A bedroom wardrobe (30 to 65% humidity) needs the outer side of its left bay, 150 a year, standing on the floor with its outer face on show. Measured up from the floor and back from the door faces, it holds three 18 mm boards with upper faces at 60, 295 and 1,850 mm, whose end tongues are 9 mm thick and 6 mm long (flush with the upper face on the lower two, with the lower face on the top one), and a 6 mm back from 569 mm that enters it by 6 mm; trim laps its front edge from 39 to 45 mm, and the wall side ends at 585 mm. Its inner face carries a rail socket (3 x 16 screws at 270 and 310 mm, 1,740 up, 125 N) and a drawer slide on a 23 mm spacer (4 x 40 screws, 15 mm of them in this part, at 89, 281 and 473 mm, 168.5 up, 50 N).

The side must hold its shape over half a metre of depth, so it is 18 mm plywood veneered on both faces; solid wood would move several millimetres with the humidity. It runs from 39 to 585 mm and is 1,850 mm high.

Everything is routed or drilled from the inner face, which leaves the outer one clean. The three housings are 9.2 mm wide for the 9 mm tongues and 7 mm deep, which gives the glue 1 mm and leaves 11 mm of board. They run from edge to edge, so the cutter's round corners never meet a tongue, and the trim covers their front ends. The back's groove is 6.5 mm wide, for sheets on the thick side, and has 9.5 mm of wood behind it.

Pilot holes for the slide are 2.8 mm and 16 mm deep, 2 mm short of the show face. Those for the socket are 2.1 mm and 15 mm deep.

CAD program (CadQuery, mm):

```python
"""Left end."""

import cadquery as cq

DEPTH, REAR = 585, 569  # over the uprights, and to the inner face of the backs
PLY = 18
BACK_GROOVE = 6.5
TONGUE = 9
HOUSING = 7
FIT = 0.2
PLINTH, LOW_DECK, TOP = 60, 295, 1850  # upper faces
GAP = 3
INNER_POST = 50
POST_BACK, POST_GROOVE, POST_LIP = 45, 6, 9
RAIL = 25
OUTER_POST = INNER_POST - POST_LIP
UPRIGHT_Y = POST_BACK - POST_GROOVE
SIDE_LEVELS = (PLINTH, LOW_DECK, TOP)
TONGUE_UP = (PLINTH, LOW_DECK)  # these decks have the tongue flush with their upper face, the others with the lower
DRAWER_BOTTOM, DRAWER_H = PLINTH + GAP, LOW_DECK - RAIL - PLINTH - 2 * GAP
PACKER = OUTER_POST - PLY
SLIDE_Y = PLY + 2
TUBE_AT = (290, 1740)
PLATE = 2  # thickness of the slide and of the socket's flange, under the screw heads
PILOT = {3: 2.1, 4: 2.8}
# Fixings: d, length, through, holes
SOCKET_FIX = (3, 16, PLATE, [(-20, 0), (20, 0)])
SLIDE_FIX = (4, 40, PLATE + PACKER, [(x, 0) for x in (69, 261, 453)])  # through the packer

slide_height = (DRAWER_H + RAIL - PLY) / 2  # on the drawer, midway between two decks
SLIDE_AT = (SLIDE_Y, DRAWER_BOTTOM + slide_height)


def pilots(part, at, fix):
    """Pilot holes in the inner face, for a fitting seated at (y, z)."""
    d, length, through, holes = fix
    return (
        part.copyWorkplane(cq.Workplane("YZ", origin=(PLY / 2, 0, 0)))
        .pushPoints([(at[0] + y, at[1] + z) for y, z in holes])
        .hole(PILOT[d], length - through + 1)
    )


housing = PLY / 2 - HOUSING

p = cq.Workplane("XY", origin=(0, UPRIGHT_Y, 0)).box(
    PLY, DEPTH - UPRIGHT_Y, TOP, centered=(True, False, False)
)
p = p.cut(
    cq.Workplane("XY", origin=(housing, REAR, 0)).box(HOUSING, BACK_GROOVE, TOP, centered=False)
)
for z in SIDE_LEVELS:
    middle = z - TONGUE / 2 if z in TONGUE_UP else z - PLY + TONGUE / 2
    p = p.cut(
        cq.Workplane("XY", origin=(housing, 0, middle - (TONGUE + FIT) / 2))
        .box(HOUSING, DEPTH, TONGUE + FIT, centered=False)
    )
p = pilots(p, SLIDE_AT, SLIDE_FIX)
p = pilots(p, TUBE_AT, SOCKET_FIX)

result = p
```
